Pan and tilt of a camera head are each driven by a worm that must also hold the axis when power is off. It meshes with a bronze wheel of module 0.8 with 60 teeth, 8 mm wide, at a centre distance of 30.45 mm. Along the worm from the wheel's axis, the bracket's lugs stand from 15 to 22 mm on both sides, with 15 mm bores. Flanged 696 bearings (6 x 15 x 5) sit in them from 18.2 to 23.2 mm, and the worm has to be fitted through a bore. A belt pulley of 5 mm bore, with an M3 set screw, follows a 0.5 mm shim at one end. Walls stand 40 mm away at both ends. The wheel takes 2 N m, 3.5 at peak, at up to 5 rpm, in grease. Yearly need: 300.

At 2 N m the wheel's teeth push the worm along its axis with 2 / 0.024 = 83 N, and the same few threads rub all the time. I turn the worm from 42CrMo4, induction-harden the thread, and grind the bearing seats.

- One start on a 12.8 mm pitch diameter gives a lead angle of 3.6 degrees. It holds the axis as long as friction is above about 0.06.
- The thread's outside is 14.4 mm, so it passes the 15 mm bore.
- The thread is 18 mm long, of which 14 are at full height. The wheel's tips cross the pitch line over 12.5 mm.
- Shoulders 18.2 mm out locate both bearings. An M5 nut clamps one inner ring; shim and pulley stand against the other.
- The pulley's end is 5 mm across with a flat for the set screw, and reaches 37 mm. The nut's end stops at 29. Both clear the walls.

The part in build123d (millimetres):

```python
"""Worm. Single start, right hand, about z; a groove faces +x at z = 0."""

import math
from build123d import *

SLIP = 0.03  # off the shaft, where it slides into a bore
B696 = (6, 15, 5)
M5_RELIEF = 3.9
FLAT = 0.5
MODULE = 0.8
WORM_D = 12.8
WORM_L = 18
WORM_LEAD = math.pi * MODULE
LUG_OUT = 22
WORM_FLANGE_T = 1.2
WORM_NECK = 8
WORM_END = 29
WORM_TAIL = 37
WORM_SEAT = B696[0] + 0.006  # k5
WORM_SHOULDER = LUG_OUT + WORM_FLANGE_T - B696[2]
SHIM = (5.05, 10, 0.5)  # DIN 988 5 x 10 x 0.5
NEMA_SHAFT = 5
GT2 = dict(teeth=16, pitch=2, under=0.25, groove=0.55, width=7, flange=13, hub=13, hub_l=5, screw=(3, 4), bore=NEMA_SHAFT)  # GT2, 6 wide: the motor's pulley; the worm's has 32 teeth, with the same bore, hub length and set screw


def turned(*points):
    """Revolves an outline of (diameter, z) about z."""
    revolve(Plane.XZ * Face(Wire.make_polygon([(d / 2, z) for d, z in points])), Axis.Z)


WORM_TIP, WORM_ROOT = WORM_D + 2 * MODULE, WORM_D - 2.5 * MODULE
WORM_RELIEF = (WORM_SHOULDER + B696[2] - 1.4, WORM_SHOULDER + B696[2] + 0.2)
WORM_FLAT_Z = -WORM_SHOULDER - B696[2] - SHIM[2] - GT2["hub_l"] / 2
FLANK = math.tan(math.radians(20))


def worm_outline():
    half, d, end, far = WORM_L / 2, WORM_SEAT, NEMA_SHAFT - SLIP, WORM_SHOULDER + B696[2]
    return [(0, -WORM_TAIL), (end - 0.8, -WORM_TAIL), (end, 0.4 - WORM_TAIL), (end, 0.2 - far), (d, 0.2 - far), (d, -WORM_SHOULDER), (WORM_NECK, -WORM_SHOULDER), (WORM_NECK, -half), (WORM_ROOT - 0.4, -half),
            (WORM_TIP, 2 - half), (WORM_TIP, half - 2), (WORM_ROOT - 0.4, half), (WORM_NECK, half), (WORM_NECK, WORM_SHOULDER), (d, WORM_SHOULDER), (d, WORM_RELIEF[0]), (M5_RELIEF, WORM_RELIEF[0]), (M5_RELIEF, WORM_RELIEF[1]), (5, WORM_RELIEF[1]),
            (5, WORM_END - 0.6), (3.8, WORM_END), (0, WORM_END)]


turns = math.ceil(WORM_L / 2 / WORM_LEAD) + 1
half = lambda d: WORM_LEAD / 4 + (d - WORM_D) / 2 * FLANK
section = [(d / 2, 0, s * half(d)) for d, s in ((WORM_ROOT, -1), (WORM_TIP + 0.4, -1), (WORM_TIP + 0.4, 1), (WORM_ROOT, 1))]
groove = Solid.sweep(Face(Wire.make_polygon(section)), Wire([Edge.make_helix(WORM_LEAD, WORM_LEAD, WORM_D / 2)]), is_frenet=True)
with BuildPart() as worm:
    turned(*worm_outline())
    for k in range(-turns, turns):
        add(Pos(0, 0, k * WORM_LEAD) * groove, mode=Mode.SUBTRACT)
    with Locations((NEMA_SHAFT - FLAT, 0, WORM_FLAT_Z)):
        Box(NEMA_SHAFT, NEMA_SHAFT, 5, mode=Mode.SUBTRACT)

result = worm.part
```
